- Number: 50 a year.
- Job: front cross wall of a carrier's frame. It holds up the load plate, carries the nose and bears the control electronics and one end of the battery. Datum: vehicle centreline and floor.
- Below: base plate at height 30; its upturned sides fill everything beyond x = ±215 up to height 71.
- Above: load plate, underside at 376, pressing down with up to 900 N.
- Sides: skin at x = ±223. Two 25 mm posts stand behind the wall at x = ±202.5.
- Back: three ledges, 64 wide and 6 thick, are welded on for the 10 kg battery, half of which hangs on this wall: two at x = ±60, height 143 to 149, and one for its strap at x = 0, height 333 to 339.
- Front: nose deck, 312 wide at height 106 to 109. Under it two upright 3 mm cheeks are welded to the wall at x = ±157, from height 30 to 103. Its castors push up with 860 N. They swivel 130 ahead and trail by 20, so the push lies up to 150 ahead when the carrier backs.
- Electronics plate on the front face, centre height 260, four M4 on 244 x 144. Two screw ends stand 4 mm out of its back at x = ±95, height 295.
- Cables pass in grommets: 40 mm holes at x = ±160, heights 220 and 305; 24 mm holes at x = ±60, height 358.
- Damp indoor air.

The wall is loaded mostly in its own plane, so a flat 3 mm laser-cut sheet of 304 does, without folds. It is 346 high and fills the space between base and load plate, so the load bears on its upper edge.

Up to height 80 it is 428 wide, which clears the base's upturned sides and their bends. Above that it widens to 444 and ends 1 mm inside the skin.

A 226 x 132 window behind the electronics plate gives the screw ends room and saves about 0.7 kg. The 6 mm holes round it take M4 weld nuts. A second window, 190 x 44, low down saves another 0.2 kg. Between the two, 102 mm of sheet stays whole where the nose deck meets it.

The weak places are the 6 mm strips above the small cable holes. The nose's moment, at most 860 N x 0.15 m = 129 N m, also bends the sheet across its face, so it needs a proof load.

CAD program (build123d, mm):

```python
"""Bulkhead, drawn flat: x from the vehicle's centreline, y up from the wall's lower edge, which is 30 above the floor, z forward."""

from build123d import *

TOP_Z = 388
COVER_T = 4
SHEET = 3  # stainless sheet
TRAY_Z = 26
TRAY_T = 4
TRAY_TOP = TRAY_Z + TRAY_T
BULKHEAD_HALF = 222
BULKHEAD_FOOT, BULKHEAD_STEP_Z = 214, 80
PLATE_T = 8  # load plate
FRAME_TOP = TOP_Z - COVER_T - PLATE_T
VENT_Z = 70
VENT = (190, 44)
E_PLATE_Z = 260
E_PLATE_HOLES = (244, 144)
E_WINDOW = (226, 132)
GROMMET_X = 160
GROMMET_Z = (220, 305)
GROMMET_HOLE = 40
SMALL_HOLE = 24
BATTERY_LEAD_X = 60
BATTERY_LEAD_Z = 358
WELD_HOLE = {4: 6, 5: 7}


def pair(pitch, y=0):
    return [(-pitch / 2, y), (pitch / 2, y)]


def corners(x, y):
    return pair(x, -y / 2) + pair(x, y / 2)


vent = VENT

with BuildPart() as wall:
    with BuildSketch() as blank:
        Rectangle(2 * BULKHEAD_FOOT, FRAME_TOP - TRAY_TOP, align=(Align.CENTER, Align.MIN))
        with Locations((0, BULKHEAD_STEP_Z - TRAY_TOP)):
            Rectangle(2 * BULKHEAD_HALF, FRAME_TOP - BULKHEAD_STEP_Z, align=(Align.CENTER, Align.MIN))
        fillet(blank.vertices().filter_by(lambda v: v.Y > 0), 2)
        with Locations((0, -TRAY_TOP)):
            with Locations((0, E_PLATE_Z)):
                RectangleRounded(*E_WINDOW, 6, mode=Mode.SUBTRACT)
                with Locations(*corners(*E_PLATE_HOLES)):
                    Circle(WELD_HOLE[4] / 2, mode=Mode.SUBTRACT)
            with Locations((0, VENT_Z)):
                RectangleRounded(*vent, 15, mode=Mode.SUBTRACT)
            with Locations(*[p for z in GROMMET_Z for p in pair(2 * GROMMET_X, z)]):
                Circle(GROMMET_HOLE / 2, mode=Mode.SUBTRACT)
            with Locations(*pair(2 * BATTERY_LEAD_X, BATTERY_LEAD_Z)):
                Circle(SMALL_HOLE / 2, mode=Mode.SUBTRACT)
    extrude(amount=SHEET)

result = wall.part
```
